Both elevators of a drone's tailplane turn on one common hinge pin. Please design that pin.

Measure from the tailplane's centre. Three brackets, each 16 wide, stand at 0 and ±532, with bores of 2.2 mm. Between them lie two elevators, 514 long, with a bore of 2.3 along their whole length. They swing by 25° either way, all through the flight.

Each elevator passes on about 15 N of air load. The tail's corner fittings stand at ±540.3, and nothing may rub on them. The pin goes in from one end before those fittings are mounted.

It lives outdoors in rain, next to nylon and polycarbonate, and nobody will oil it. We need 50 a year.

A plain 2 mm wire of 304 stainless steel, sawn to length and glued at one end, is all this hinge needs. It doesn't rust, and it runs dry in plastic.

The diameter leaves 0.2 of play in the brackets and 0.3 in the elevators, so a wire over a metre long still slides in when the bores aren't quite in line. Strength doesn't decide it: half of an elevator's 15 N at each end gives 7.5 / 3.14 = 2.4 MPa of shear. Between the brackets the elevators' own bores keep the wire straight.

It is 1,078 long. Each end therefore stops 1 mm inside the outer face of its bracket, clear of the corner fittings, and still fills 15 of the bracket's 16. One wire for both sides also keeps the two elevators on the same axis.

Nothing in its shape stops the wire from creeping endways, and 1.3 mm of that would bring it against a corner fitting. So roughen the last 10 mm to go in, coat them with epoxy and bond them into that end bracket alone. Keep the glue out of the elevator's bore, which must turn on the wire.

The part in CadQuery (millimetres):

```python
"""Elevator wire. It runs along z from one end at z = 0; the tailplane's centre is at z = 539."""

import cadquery as cq

TAIL_HALF = 540
HINGE_WIRE = 2

d, length = HINGE_WIRE, 2 * TAIL_HALF - 2

result = cq.Workplane("XY").circle(d / 2).extrude(length)
```
